A drone's nose hatch is held by one screw at its rear and by a pin at its front, and this part receives the pin and fixes the hatch's front end sideways and in height. Measured forward from the rotor mast and up from the top of the 1.9 mm avionics tray, the pin lies on the centreline at a height of 19.1 mm; it is 6 mm thick, tapers over its last 3 mm, and reaches from its shoulder at x = 490 back to x = 477 once the hatch has slid home rearward. The tray offers two 3.4 mm holes on the centreline at x = 471 and 483, air at 100 km/h lifts the pin with about 10 N, and the yearly need is 60.

The pin needs a hole that it finds easily and that then holds it without rattle. I make it 6.4 mm, which leaves 0.2 mm all round, and let the pin's own taper do the guiding.

The body is an L, 18 mm wide, printed in PA12 powder. Its upright is about 8 mm thick at the pin and ends at x = 488, 2 mm short of the pin's shoulder, so the hatch never jams on it. Above the hole 3.7 mm of material remain, ample for 10 N.

The foot is 9 mm high and runs back over both tray holes. Two 2.9 mm tapping screws come up from below into 2.3 mm pilot holes, which saves inserts in a part that is hardly ever removed. The front screw sits under the upright, almost in line with the lift, so the foot is barely bent.

The part in CadQuery (millimetres):

```python
"""Tongue keeper."""

import cadquery as cq

TONGUE_Z = 105
KEEPER_SCREWS = (471, 483)
PLATE = 1.9
TRAY_Z = 84
PILOT = 2.3

keeper = (
    cq.Workplane("XZ")
    .polyline([(466, 0), (488, 0), (488, 26), (481, 26), (478, 9), (466, 9)])
    .close()
    .extrude(9, both=True)
)

tongue_hole = (
    cq.Workplane("YZ", origin=(488, 0, TONGUE_Z - TRAY_Z - PLATE))
    .circle(6.4 / 2)
    .extrude(-14)
)
screw_holes = (
    cq.Workplane("XY")
    .pushPoints([(x, 0) for x in KEEPER_SCREWS])
    .circle(PILOT / 2)
    .extrude(9)
)

result = keeper.cut(tongue_hole).cut(screw_holes)
```
